- The red lamp strip on the left rear corner of a toy car. It is not lit, but should look like a lamp.
- 100,000 a year, for children from 3 years; it must stay on after drops from 900 mm.
- Datum: x to the right from the middle, y forward from the rear axle, z up from the floor. The car's outer surface is given.
- In plan, the white body's edge in front of it runs through (-15.3, -33), (-22.3, -30.9), (-28.7, -25.9) and (-32.4, -18.6), with rounded corners. At (-33.4, -11.2) it turns back and runs past the lens's outer end through (-35.1, -19) to (-35.3, -45). These points hold at z = 58; downward the opening narrows at 0.55° a side, which makes about 0.2 mm at the lens. As far out as x = -30.7, the body in front of the lens stands 1 mm out of the outer surface. The body's lower lip is at z = 36.5.
- Behind it, a black panel lies 1.7 mm under the outer surface, with a 1.75 mm hole along y at x = -30.4, z = 37.45.
- It is fitted from behind the car.

A lens that only lies flush would read as a sticker, so it stands 1.3 mm out of the car's outer surface, 0.3 mm more than the body in front of it, and goes 1.6 mm into it. At 2.9 mm the tinted plastic also has some depth of colour over the black panel.

It follows the body's edge round the corner and starts at z = 36.6. As drawn it fits too tightly: it is set back from that edge by only 0.04 mm along y, which leaves under 0.01 mm on either flank of its outer tip. Mouldings vary by more, so the lens can wedge there before it is home. Its edge must be cut back to leave 0.1 mm to the body all along, measured square to the edge. Above, it would run out to a feather edge where the tail curves forward. I cut it off at z = 39.4 on the inner part, rising to 41.7 further out, so the edge is blunt and fills in the mould. A groove 0.5 mm high and 0.3 mm deep lines the face.

One 1.6 mm peg, slightly tapered, locates it in the panel. The lens's back stays 0.1 mm off the panel, too far for thin solvent, so a cement of ABS dissolved in solvent fills the gap and holds it. Red clear ABS bonds to the panel and survives the drop better than polystyrene.

CAD program (FreeCAD, mm):

```python
"""Left tail lens."""

import math
import FreeCAD as App
import Part
from FreeCAD import Vector

WALL = 1.6
PROUD, LENS_PROUD = -1.0, -1.3  # depths of the groove's floor and of the lens's face; minus is out of the skin
DRAFT = 0.55


def station(y, *points):
    return [(x, y, z) for x, z in points]


SKIN = [
    [(37.5, -26.5, 0), (35.5, -28, 0), (32, -29.3, 0), (28, -30, 0), (23, -30.5, 0), (16, -31, 0), (8, -31.3, 0), (0, -31.3, 0)],
    [(38.8, -25, 0), (36.8, -27, 4), (33.5, -29, 9), (29, -30.5, 13), (23.5, -32, 15), (16, -33, 15.5), (8, -33.5, 15.5), (0, -33.5, 15.5)],
    [(40.3, -22.7, 0), (38.6, -24.5, 9), (36, -27, 18), (32, -29.5, 25), (25, -33.3, 28), (16, -36, 28.5), (8, -37, 28.5), (0, -37.2, 28.5)],
    [(41.8, -19.5, 0), (40.4, -21, 13), (38.3, -23.3, 26), (34.5, -26.5, 34), (26, -31.5, 37.5), (16, -34.5, 38.5), (8, -35.6, 38.5), (0, -36, 38.5)],
    [(42.7, -16, 0), (41.8, -16.5, 15), (40.7, -17.5, 29), (37, -20, 37.5), (28.5, -25, 42.5), (18, -28, 43.5), (9, -29, 44), (0, -29, 44)],
    [(43.2, -9, 0), (42.7, -9, 16), (42.2, -9, 31), (40.5, -10, 39.5), (32.5, -12, 42.5), (25, -13, 46), (13, -13, 48), (0, -13, 48.5)],
    station(3, (43.3, 0), (42.8, 17), (42.4, 32), (41.3, 40), (34.5, 43.5), (28.5, 50.5), (15, 52.3), (0, 52.8)),
    station(19, (42.5, 0), (42, 17), (41.3, 30), (39.3, 40), (35, 44.5), (29.5, 54.5), (15, 56), (0, 56.5)),
    station(36, (40, 0), (39.5, 17), (39.1, 30), (38.8, 40), (35.5, 45.5), (29.5, 56.5), (15, 58.4), (0, 59)),
    station(56, (40.2, 0), (39.7, 17), (39.4, 30), (39.1, 40), (36, 46), (29.5, 57), (15, 58.8), (0, 59.3)),
    station(76, (41, 0), (40.5, 17), (40.2, 30), (39.9, 40), (36.3, 45.5), (30, 54.5), (15, 56.3), (0, 57)),
    station(94, (41.7, 0), (41.2, 17), (40.9, 30), (40.5, 39.5), (37.3, 43.5), (31.5, 48), (16, 50.3), (0, 51)),
    station(110, (42.4, 0), (41.9, 17), (41.6, 29), (41.2, 37.5), (37.5, 40.3), (31, 41.5), (16, 44), (0, 45)),
    station(123, (42.8, 0), (42.3, 17), (42, 28), (41.7, 36.5), (37, 39), (29, 39.3), (15, 40), (0, 40.3)),
    station(136, (42.9, 0), (42.4, 17), (42, 27), (41.6, 36), (36, 38.5), (27, 37.8), (14, 38), (0, 38.3)),
    [(42.8, 146, 0), (42, 146, 15), (41.3, 147, 25), (39.7, 149, 32.5), (33.5, 150.5, 35), (25, 151, 34.3), (13, 151, 34.5), (0, 151, 34.8)],
    [(41.8, 151, 0), (40.4, 153, 12), (39, 155, 21), (36.3, 158, 27.5), (30.5, 161, 30), (22, 163, 30.2), (12, 163.5, 30.3), (0, 163.5, 30.5)],
    [(40.6, 154, 0), (38.6, 157, 8), (36.3, 160, 15), (32.6, 163.5, 21), (26.6, 168, 25.5), (20, 171, 27), (11, 172.8, 27.5), (0, 173.3, 27.5)],
    [(39.6, 156, 0), (37.8, 158.7, 4), (35.5, 161.7, 8), (32, 165.3, 12), (26.5, 169.4, 14.5), (20, 172.3, 15.5), (11, 174.2, 16), (0, 174.8, 16)],
    [(38.9, 157.3, 0), (37.4, 159.7, 0), (35.5, 162.4, 0), (32.3, 166, 0), (26.8, 170.1, 0), (20.2, 173, 0), (11, 174.9, 0), (0, 175.5, 0)],
]


def sym(half):
    """A whole row of corners from its right half."""
    return [*half, *[(-p[0], *p[1:]) for p in half[::-1] if p[0]]]


def sketch(points, z, inset=0):
    """A wire at height z through corners (x, y), drawn in by the inset; (x, y, r) is rounded, and so are all hollow corners."""
    if sum(p[0] * q[1] - q[0] * p[1] for p, q in zip(points, points[1:] + points[:1])) < 0:
        points = points[::-1]
    corners, edges = [], []
    for before, p, after in zip(points[-1:] + points, points, points[1:] + points[:1]):
        at = Vector(p[0], p[1], z)
        a = (Vector(before[0], before[1], z) - at).normalize()
        b = (Vector(after[0], after[1], z) - at).normalize()
        middle = (a + b).normalize()
        half = a.getAngle(b) / 2
        hollow = a.cross(b).z > 0
        r = p[2] if len(p) > 2 else 0.3 * hollow
        shift = -inset if hollow else inset
        at = at + middle * (shift / math.sin(half))
        if r:
            r -= shift
            leg = r / math.tan(half)
            corners.append((at + a * leg, at + middle * (r / math.sin(half) - r), at + b * leg))
        else:
            corners.append((at,))
    for here, there in zip(corners, corners[1:] + corners[:1]):
        if len(here) > 1:
            edges.append(Part.Arc(*here).toShape())
        edges.append(Part.LineSegment(here[-1], there[0]).toShape())
    return Part.Wire(edges)


def pad(points, start, end):
    """An outline (x, y), extruded along z; with the draft it narrows toward the end."""
    inset = abs(end - start) * math.tan(math.radians(DRAFT))
    return Part.makeLoft([sketch(points, start), sketch(points, end, inset)], True, True)


def weights(count, t):
    """The share of each control point in a clamped cubic B-spline, t from 0 to count - 3."""
    knots = [0] * 3 + list(range(count - 2)) + [count - 3] * 3
    t = min(t, count - 3 - 1e-9)
    row = [float(a <= t < b) for a, b in zip(knots, knots[1:])]
    for n in (1, 2, 3):
        rise = [(t - a) / (b - a) if b > a else 0 for a, b in zip(knots, knots[n:])]
        row = [row[i] * rise[i] + row[i + 1] * (1 - rise[i + 1]) for i in range(len(row) - 1)]
    return row


def blend(points, t):
    shares = weights(len(points), t)
    return [sum(w * p[k] for w, p in zip(shares, points) if w) for k in range(3)]


def even_steps(count):
    """Places round the sections, evenly spaced: a loft through uneven lines bulges."""
    fine = [[blend(sym(row), k / 10) for row in SKIN] for k in range(10 * (2 * len(SKIN[0]) - 4) + 1)]
    run = [0]
    for a, b in zip(fine, fine[1:]):
        run.append(run[-1] + sum(map(math.dist, a, b)))
    steps = []
    for k in range(count):
        s = run[-1] * k / (count - 1)
        i = min(sum(r <= s for r in run), len(run) - 1)
        steps.append((i - (run[i] - s) / (run[i] - run[i - 1])) / 10)
    return steps


def heading(before, here, after):
    """The way a row of corners runs at one of them."""
    return sum(((b - a).normalize() for a, b in ((before, here), (here, after)) if a != b), Vector())


def skin(depth=0):
    """The solid car, less a layer of that depth."""
    net = [[Vector(*p) for p in sym(row)] for row in SKIN]
    rows, columns = len(net), len(net[0])

    def sunk(i, j):
        here = net[i][j]
        across = heading(net[i][max(j - 1, 0)], here, net[i][min(j + 1, columns - 1)])
        along = heading(net[max(i - 1, 0)][j], here, net[min(i + 1, rows - 1)][j])
        normal = along.cross(across)
        if here.z == 0:
            rim = across if i in (0, rows - 1) else along
            normal = Vector(rim.y, -rim.x, 0)
            normal = normal * math.copysign(1, normal.dot(here - Vector(0, 70, 0)))
        return here - normal.normalize() * depth

    net = [[sunk(i, j) for j in range(columns)] for i in range(rows)]
    net = [[blend(column, k / 2) for column in zip(*net)] for k in range(2 * rows - 5)]
    lines = []
    for t in even_steps(49):
        curve = Part.BSplineCurve()
        curve.interpolate(Points=[Vector(*blend(row, t)) for row in net], Parameters=[float(k) for k in range(len(net))])
        lines.append(Part.Wire([curve.toShape()]))
    surface = Part.makeLoft(lines, False, False, False, 8).Faces[0]
    floor = Part.makeFace(surface.OuterWire, "Part::FaceMakerBullseye")
    shell = Part.makeCompound([surface, floor])
    shell.sewShape()
    solid = Part.Solid(shell)
    if solid.Volume < 0:
        solid.reverse()
    return solid


WING_EDGE = [(15.3, -33), (22.3, -30.9, 12), (28.7, -25.9, 12), (32.4, -18.6, 20), (33.4, -11.2)]
CABIN = [(0, 100), (36, 100), (36, 29.5), (38.8, 28.4), (33.4, 24), (33.4, 8.6), (31, 6.5), (24.5, 6.5), (24.5, -13, 14), (16.3, -24, 4), *WING_EDGE, (35.1, -19), (35.3, -45), (0, -45)]
LENS_PEG = (30.4, 37.45)
PEG = 1.6


def cabin():
    """The right half of the opening in the white body, whose edge bounds the lens."""
    return pad(CABIN, 58, 22)


corner = pad([(15.6, -40), (34.4, -40), (34.9, -15.5), (28.4, -15.5), (23, -25), (15.6, -31)], 36.6, 50)
region = cabin().translated(Vector(0, -0.04, 0)).common(corner)
part = region.common(skin(LENS_PROUD)).cut(skin(WALL))

top = [(15, 39.4), (22, 39.4), (31, 41.7), (33.5, 43.5), (15, 43.5), (15, 39.4)]
blunt = Part.Face(Part.makePolygon([Vector(x, -42, z) for x, z in top])).extrude(Vector(0, 32, 0))
part = part.cut(blunt)  # blunts the top edge

groove = Part.makeBox(12, 27, 0.5, Vector(17, -42, 37.5))
part = part.cut(groove.cut(skin(PROUD)))

length = 26.5 - 20.4
peg = Part.makeCone(PEG / 2, PEG / 2 - length * math.tan(math.radians(0.6)), length, Vector(LENS_PEG[0], -26.5, LENS_PEG[1]), Vector(0, 1, 0))
part = part.fuse(peg).removeSplitter()

result = part.mirror(Vector(0, 0, 0), Vector(1, 0, 0))
Part.show(result)
```
